This board closes the top of a coffee grinder's box and carries the ceramic bowl and the fixed burr. Datum: the centre of its underside, X to the front.

- The bowl's foot, 99 mm across, stands flat 10 mm above the datum.
- The burr's body, 39 mm across, comes up through the board; its 4 mm ears lie against the underside.
- Two M4 bolts pass freely at X ±26 mm.
- Two 3 mm wood screws at Y ±29 mm hold the ears and enter 7 mm. They take the grinding torque, 4.1 N m in a jam.
- The side walls run along X. Each has a tenon 90 mm long, 4 mm thick and 4.5 mm high, centred at Y ±43 mm.

The box is 98 mm square outside, and the footprint limit is 140 mm square. The grinder is used dry. Plan for 20,000 boards a year.

The bowl's seat fixes the thickness at 10 mm. Beech holds wood screws well and can be glued to the walls. In a jam each screw takes 4,100 / 58 = 71 N sideways, or 71 / (3 × 7) = 3.4 MPa on the wood.

The board is 120 mm square, mortised and bored from below, then moulded from above. The moulding leaves a flat about 106 mm square, enough for the 99 mm foot.

The centre hole is 40 mm, which leaves 0.5 mm round the burr, so the wood doesn't press on it as it swells. The bolt holes are 4.5 mm for the same freedom. The screws get 2.1 mm pilots, 7.5 mm deep, which stop short of the upper face.

The mortises are 4.2 mm wide and 5 mm deep, with room for glue. A router leaves their ends round, so they are 90 mm long between the end centres and the square tenons fit without hand work.

The model, in CadQuery:

```python
"""Top board."""

import cadquery as cq

BOARD, BOARD_T = 120, 10
COVE_R, COVE_OUT, COVE_DEPTH = 10, 1.5, 4.5  # edge moulding; its centre lies outside the edge
BOX = 98
WALL_T, REBATE = 8, 4
TENON_T = 4
GLUE_PLAY = 0.2
MORTISE_W, MORTISE_DEPTH = TENON_T + GLUE_PLAY, 5
INSIDE = BOX - 2 * WALL_T
SIDE_L = INSIDE + 2 * REBATE
MORTISE_PITCH = INSIDE + TENON_T
SEAT_D = 40
BOLT_PITCH = 52
BOLT_HOLE = 4.5
SCREW_PITCH, SCREW_PILOT, PILOT_DEPTH = 58, 2.1, 7.5  # wood screws 3 x 10


def moulded_board():
    cove_x, cove_z = BOARD / 2 + COVE_OUT, BOARD_T - COVE_DEPTH + COVE_R
    coves = (
        cq.Workplane("XZ")
        .pushPoints([(-cove_x, cove_z), (cove_x, cove_z)])
        .circle(COVE_R)
        .extrude(BOARD, both=True)
    )
    return (
        cq.Workplane("XY")
        .box(BOARD, BOARD, BOARD_T, centered=(True, True, False))
        .cut(coves)
        .cut(coves.rotate((0, 0, 0), (0, 0, 1), 90))
    )


result = (
    moulded_board()
    .pushPoints([(0, -MORTISE_PITCH / 2), (0, MORTISE_PITCH / 2)])
    .slot2D(SIDE_L + MORTISE_W, MORTISE_W)
    .cutBlind(MORTISE_DEPTH)
    .pushPoints([(0, 0)])
    .circle(SEAT_D / 2)
    .cutThruAll()
    .pushPoints([(-BOLT_PITCH / 2, 0), (BOLT_PITCH / 2, 0)])
    .circle(BOLT_HOLE / 2)
    .cutThruAll()
    .pushPoints([(0, -SCREW_PITCH / 2), (0, SCREW_PITCH / 2)])
    .circle(SCREW_PILOT / 2)
    .cutBlind(PILOT_DEPTH)
)
```
